One of two side walls of a head that carries two wheel arms. Datum is its pivot on a link, with x toward the idler, y toward the pipe and z from the centre plane. The pivot takes a 12 mm bush; the link's end, 13 mm in radius, lies at z = 38. Arms 60 mm wide and 30 mm deep swing on 10 mm pins at (5, 42.5) and (37.5, 42.5), with bush flanges reaching z = 31; the first arm's long edges are rounded by 3 mm. They must stop at ±10° from 154.5°, and at 18° below and 10° above 34°. At the idler's lower stop the face of its tail stands upright at x = 22.5. A buffer tilted 6° is held at (27.7, 5) by an M5 screw into its rod, which ends at z = 26.5, and by a guide 14 mm wide, which ends at z = 26.4. A 20 mm tube at (-25.5, -24.5) joins both walls permanently. Each pin loads the wall with 0.7 kN, outdoors. Twelve a year.

The wall has to pass inside the link low down and outside the arms higher up. I mill it from 6061 plate as a stepped piece, 15.5 mm thick overall, and weld it to the tube, which fits a round notch.

- **Lower part:** z = 25 to 34, so the link has room. The step comes at y = 15, 2 mm beyond the link's end.
- **Cheek:** z = 31.4 to 40.5, leaving 0.4 mm beside the bush flanges. A pin's 0.7 kN on 10 × 9.1 mm is under 8 MPa.
- **Stops:** the metal left inside the cheek forms ledges cut to the arms' end angles. The arms overlap them by 5 mm, of which the first arm's rounded edge leaves 2 mm to bear. A 6 mm tooth between the arms catches the idler's tail.
- **Buffer:** a channel 14.1 mm wide and 1.5 mm deep keys the guide and opens to the back, so the buffer slides in. A counterbore sinks the screw's head.

The pivots are reamed in line after welding.

The part in FreeCAD (millimetres):

```python
"""Head side near."""

import math
import FreeCAD as App
import Part
from FreeCAD import Vector

WELD_PLAY = 0.4
CLEAR = {3: 3.4, 4: 4.5, 5: 5.5, 6: 6.6, 8: 9}
PIN = 10
BUSH_WALL = 1
BUSH_FLANGE = 1
LINK_OFFSET = (-25.5, -24.5)
HEAD_IN, HEAD_OUT, CHEEK_OUT, CHEEK_FOOT, CHEEK_TOP, CHEEK_BLEND, HEAD_FRONT = 25, 34, 40.5, 15, 57.5, 2, -35.5
TUBE_D, CHEEK_BEVEL = 20, 6
FORK_PIN, IDLER_PIN, ARM_SWING, IDLER_DROP = (5, 42.5), (37.5, 42.5), 10, 18
TOOTH_W, TOOTH_TOP, STOP_FLOOR, STOP_R = 6, 33, 17.5, 3.2  # the idler's tail lands on a tooth between the arms
ARM_HALF = 30
ARM_W = 30
BUFFER_AT = (28, 2)
BUFFER_TILT = 6
BUFFER_ROD_UP = 3
BUFFER_SEAT = (11, 5)
GUIDE_PEG = -20
CHANNEL = (14.1, 1.5)
FORK_ANGLE = 154.5
IDLER_ANGLE = 34


def polar(length, angle, start=(0, 0)):
    return start[0] + length * math.cos(math.radians(angle)), start[1] + length * math.sin(math.radians(angle))


def on(origin, angle, x, y=0):
    """A point of a link that lies at that angle."""
    return polar(y, angle + 90, polar(x, angle, origin))


BUFFER_PIN = on(BUFFER_AT, BUFFER_TILT, 0, BUFFER_ROD_UP)
CHEEK_IN = ARM_HALF + BUSH_FLANGE + WELD_PLAY


def rounded(*corners):
    """A polygon; a third number rounds that corner."""
    points = [Vector(c[0], c[1], 0) for c in corners]
    arcs, ends = [], []
    for i, c in enumerate(corners):
        p = points[i]
        if len(c) < 3:
            arcs.append(None)
            ends.append((p, p))
            continue
        r = c[2]
        back = (points[i - 1] - p).normalize()
        ahead = (points[(i + 1) % len(points)] - p).normalize()
        half = back.getAngle(ahead) / 2
        reach = r / math.tan(half)
        start, end = p + back * reach, p + ahead * reach
        middle = p + (back + ahead).normalize() * (r / math.sin(half) - r)
        arcs.append(Part.Arc(start, middle, end).toShape())
        ends.append((start, end))
    edges = []
    for i, arc in enumerate(arcs):
        edges.append(Part.LineSegment(ends[i - 1][1], ends[i][0]).toShape())
        if arc:
            edges.append(arc)
    return Part.Face(Part.Wire(edges))


def stop_ledge():
    """The line on which the arms land at each end of their swing"""
    h, down, up, low, high = ARM_W / 2, FORK_ANGLE + ARM_SWING, FORK_ANGLE - ARM_SWING, IDLER_ANGLE - IDLER_DROP, IDLER_ANGLE + ARM_SWING
    fork = polar(h / math.cos(math.radians(ARM_SWING)), FORK_ANGLE + 90, FORK_PIN)
    idler = polar(h / math.cos(math.radians(high - low) / 2), (high + low) / 2 - 90, IDLER_PIN)
    face = IDLER_PIN[0] - h
    return [polar((HEAD_FRONT - fork[0]) / math.cos(math.radians(down)), down, fork), fork, (*polar(-17, up, fork), STOP_R), (face - TOOTH_W, TOOTH_TOP),
            (face, TOOTH_TOP), (face, STOP_FLOOR, STOP_R), (*polar((STOP_FLOOR - idler[1]) / math.sin(math.radians(high)), high, idler), STOP_R), idler, polar(15, low, idler)]


def guide_channel():
    """It lies along the buffer and opens to the back, where the guide goes in"""
    def at(x, y):
        return Vector(*on(BUFFER_PIN, BUFFER_TILT, x, y), 0)

    x, r = -GUIDE_PEG, CHANNEL[0] / 2
    return Part.Face(Part.Wire([
        Part.LineSegment(at(-x, -r), at(x, -r)).toShape(),
        Part.Arc(at(x, -r), at(x + r, 0), at(x, r)).toShape(),
        Part.LineSegment(at(x, r), at(-x, r)).toShape(),
        Part.Arc(at(-x, r), at(-x - r, 0), at(-x, -r)).toShape(),
    ]))


def raised(face, height):
    """A profile that stands on the inner face of the head"""
    return face.translated(Vector(0, 0, HEAD_IN)).extrude(Vector(0, 0, height))


def hole(x, y, radius):
    return Part.makeCylinder(radius, CHEEK_OUT - HEAD_IN + 2, Vector(x, y, HEAD_IN - 1))


tube_x, tube_y = LINK_OFFSET
side = raised(rounded((-42, 23), (-42, CHEEK_FOOT), (HEAD_FRONT, CHEEK_FOOT, 3.5), (HEAD_FRONT, tube_y + 5), (tube_x, tube_y + 5), (tube_x, tube_y + 2),
                      (tube_x + 12, tube_y + 2), (11, -13, 10), (20, -3.5, 8), (40, -3.5, 8), (40, CHEEK_FOOT, 3.2), (43.5, CHEEK_FOOT), (52, 38.5, 6),
                      (52, CHEEK_TOP - CHEEK_BEVEL, 4), (52 - CHEEK_BEVEL, CHEEK_TOP, 4), (-0.5, CHEEK_TOP, 5)), CHEEK_OUT - HEAD_IN)
side = side.cut(hole(tube_x, tube_y, TUBE_D / 2))
side = side.cut(raised(rounded((-50, 0), (HEAD_FRONT, 0), *stop_ledge(), (60, 65), (-50, 65)), CHEEK_IN - HEAD_IN)).removeSplitter()

step = rounded((-45, HEAD_OUT), (CHEEK_FOOT, HEAD_OUT, CHEEK_BLEND), (CHEEK_FOOT, CHEEK_OUT), (-45, CHEEK_OUT))
step.Placement = App.Placement(Vector(-60, 0, 0), App.Rotation(Vector(1, 1, 1), 120))
side = side.cut(step.extrude(Vector(120, 0, 0))).removeSplitter()

side = side.cut(raised(guide_channel(), CHANNEL[1]))
for x, y in (FORK_PIN, IDLER_PIN):
    side = side.cut(hole(x, y, PIN / 2))
side = side.cut(hole(0, 0, PIN / 2 + BUSH_WALL))
side = side.cut(hole(*BUFFER_PIN, CLEAR[5] / 2))
side = side.cut(Part.makeCylinder(BUFFER_SEAT[0] / 2, CHEEK_OUT - HEAD_OUT + BUFFER_SEAT[1], Vector(*BUFFER_PIN, HEAD_OUT - BUFFER_SEAT[1])))

result = side.removeSplitter()
Part.show(result)
```
